On a 30 mm ground tube in a robot's elbow, a gear hub of 40 mm diameter ends 6 mm short of the inner ring of a 6806 bearing, and something must hold that distance. The gear is pressed on after it with about 3 kN, which passes through to the bearing's inner ring and the tube's shoulder; the gap lies inside a 42 mm bore that turns at another speed, in grease. One goes in each robot, 400 a year.

A plain ring does it, turned from C45 tube, parted off and faced to 6 mm. Only the length matters, because it sets where the gear runs.

The bore is 30.1 mm, so the ring slides over the ground seat without marking it. The outside is 35 mm. That keeps the ring on the bearing's inner ring, and it leaves 3.5 mm to the bore that turns round it.

After 0.5 mm chamfers on all edges, the end faces still bear between 31.1 and 34 mm diameter, about 148 mm². The pressing force of 3 kN puts some 20 MPa on them, so the steel needs no hardening. The ring has no key or screw, as gear and bearing trap it.

The part in build123d (millimetres):

```python
"""Bend spacer."""

import math
from typing import NamedTuple
from build123d import *

class Flat(NamedTuple):
    """A faced pad of a casting, between two limits of each of the other two coordinates."""

    way: str
    at: float
    u: tuple
    v: tuple


class Pocket(NamedTuple):
    """A milled pocket, slot or step in the face that looks along way and lies at that coordinate."""

    way: str
    at: float
    u: tuple
    v: tuple
    depth: float
    cutter: float

    @property
    def outline(self):
        return oblong(self.u, self.v, self.cutter / 2 + 0.5)


class Turned(NamedTuple):
    """Outside and bore of a round piece, as (diameter, z) with z rising."""

    outer: list
    inner: list = []
    grooves: list = []  # diameter, from, to


def oblong(u, v, r=0):
    return [(u[0], v[0], r), (u[1], v[0], r), (u[1], v[1], r), (u[0], v[1], r)]


def sleeve(bore, d, start, end):
    return Turned([(d, start), (d, end)], [(bore, start), (bore, end)])


STOCK = 3  # on machined faces of castings
LEAD = 0.5  # lead-in chamfers
RAMP = (1.2, 3.3)  # the 20 degree lead-in for an O-ring: width, depth
POINT = 140  # drill point
RUN_OUT = 3  # pitches of drilled hole under a thread
BEND_SPACER = sleeve(30.1, 35, 0, 6)


def vector(way):
    return Vector(*[float(way[0] + "1") * (axis == way[1]) for axis in "XYZ"])


def point(axis, at, uv=(0, 0)):
    return Vector(*{"X": (at, *uv), "Y": (uv[0], at, uv[1]), "Z": (*uv, at)}[axis])


def across(axis, at=0):
    """The sketch plane across an axis; its own x and y are the other two coordinates."""
    return {"X": Plane.YZ.offset(at), "Y": Plane.XZ.offset(-at), "Z": Plane.XY.offset(at)}[axis]


def facing(way, at, uv=(0, 0)):
    """A place on a face, with z along way."""
    return Plane(origin=point(way[1], at, uv), x_dir=(0, 0, 1) if way[1] == "X" else (1, 0, 0), z_dir=vector(way)).location


def corners(outline):
    """For each corner (u, v, radius): where its rounding starts and ends, and the radius, positive in a left turn."""
    out = []
    for before, here, after in zip(outline[-1:] + outline[:-1], outline, outline[1:] + outline[:1]):
        at, radius = Vector(here[:2]), here[2] if len(here) > 2 else 0
        come, go = (at - Vector(before[:2])).normalized(), (Vector(after[:2]) - at).normalized()
        swing = math.atan2(come.cross(go).Z, come.dot(go))
        back = radius * math.tan(abs(swing) / 2)
        out.append((at - come * back, at + go * back, math.copysign(radius, swing)))
    return out


def figure(outline):
    turns = corners(outline)
    with BuildSketch() as sketch:
        with BuildLine():
            for (start, end, radius), (following, _, _) in zip(turns, turns[1:] + turns[:1]):
                if radius:
                    RadiusArc(start, end, -radius)
                Line(end, following)
        make_face()
    return sketch.sketch.face()


def slab(axis, span, outline, edge=0, draft=0, mode=Mode.ADD):
    """Extrudes an outline from one coordinate to another; edge rounds the far end."""
    way = ("+" if span[1] > span[0] else "-") + axis
    with BuildPart() as solid:
        extrude(across(axis, span[0]) * figure(outline), abs(span[1] - span[0]), dir=vector(way))
        if draft:
            walls = [f for f in solid.faces() if abs(f.normal_at().dot(vector(way))) < 0.5]
            add(solid.part.solid().draft(walls, Plane(facing(way, span[0])), draft), mode=Mode.REPLACE)
        if edge:
            fillet(solid.faces().sort_by(Axis((0, 0, 0), vector(way)))[-1].edges(), edge)
    add(solid.part, mode=mode)


def spin(profile, axis="Z", centre=(0, 0), mode=Mode.ADD):
    """Revolves a profile of (radius, coordinate along the axis, corner radius)."""
    with BuildPart() as solid:
        revolve(Plane.XZ * figure(profile), Axis.Z)
    add(facing("+" + axis, 0, centre) * solid.part, mode=mode)


def boss(d, span, axis="Z", centre=(0, 0), bore=0, mode=Mode.ADD):
    spin([(bore / 2, span[0]), (d / 2, span[0]), (d / 2, span[1]), (bore / 2, span[1])], axis, centre, mode)


def tip(d):
    return d / 2 / math.tan(math.radians(POINT / 2))


def pilot_drill(holes):
    """Diameter and full depth of the drill that goes first."""
    if holes.kind == "tap":
        return round(holes.d - holes.pitch + 0.01, 1), holes.depth + RUN_OUT * holes.pitch
    return (holes.d - 0.2, holes.depth + 2) if holes.kind == "ream" else (holes.d, holes.depth)


def hole_profile(holes):
    r, (sink, sunk) = holes.d / 2, holes.sink
    if holes.kind in ("mill", "seat", "groove", "port"):
        wide, deep = RAMP if holes.ramp else (LEAD, LEAD)
        mouth = [(r + wide, 0), (r, -deep)] if holes.kind == "seat" else [(r, 0)]
        return [(0, 0), *mouth, (r, -holes.depth), (0, -holes.depth)]
    drill, deep = pilot_drill(holes)
    mouth = [(sink / 2, STOCK), (sink / 2, -sunk), (r, -sunk)] if sink else [(r, STOCK)]
    step = [(r, -holes.depth), (drill / 2, -holes.depth)] if drill < holes.d else []
    return [(0, STOCK), *mouth, *step, (drill / 2, -deep), (0, -deep - tip(drill))]


def machine(*cuts):
    """Takes faces, seats and holes out of the part that is being built."""
    for cut in cuts:
        if isinstance(cut, Flat):
            slab(cut.way[1], (cut.at, cut.at + float(cut.way[0] + "1") * (STOCK + 1)), oblong(cut.u, cut.v), mode=Mode.SUBTRACT)
            continue
        if isinstance(cut, Pocket):
            slab(cut.way[1], (cut.at, cut.at - float(cut.way[0] + "1") * cut.depth), cut.outline, mode=Mode.SUBTRACT)
            continue
        with BuildPart() as tool:
            spin(hole_profile(cut))
        with Locations(*[facing(cut.way, cut.at, p) for p in cut.points]):
            add(tool.part, mode=Mode.SUBTRACT)


def chamfered(steps, side):
    """A turned outside (side 1) or bore (side -1), with its square outer corners broken."""
    path = [(steps[0][0] - side * 9, steps[0][1]), *steps, (steps[-1][0] - side * 9, steps[-1][1])]
    out = []
    for (d0, z0), (d, z), (d1, z1) in zip(path, path[1:], path[2:]):
        if z0 == z and d1 == d and side * (d - d0) > 3 * LEAD:
            out += [(d - side * 2 * LEAD, z), (d, z + LEAD)]
        elif d0 == d and z1 == z and side * (d - d1) > 3 * LEAD:
            out += [(d, z - LEAD), (d - side * 2 * LEAD, z)]
        else:
            out.append((d, z))
    return out


def lathe(shape):
    ends = shape.outer[0][1], shape.outer[-1][1]
    bore = chamfered(shape.inner, -1) if shape.inner else [(0, ends[0])]
    bore += [(0, ends[1])] * (bore[-1][1] < ends[1])
    spin([(d / 2, z) for d, z in chamfered(shape.outer, 1) + bore[::-1]])
    for d, *span in shape.grooves:
        boss(d + 10, span, bore=d, mode=Mode.SUBTRACT)


def turned(shape, *cuts):
    with BuildPart() as part:
        lathe(shape)
        machine(*cuts)
    return part.part


result = turned(BEND_SPACER)
```
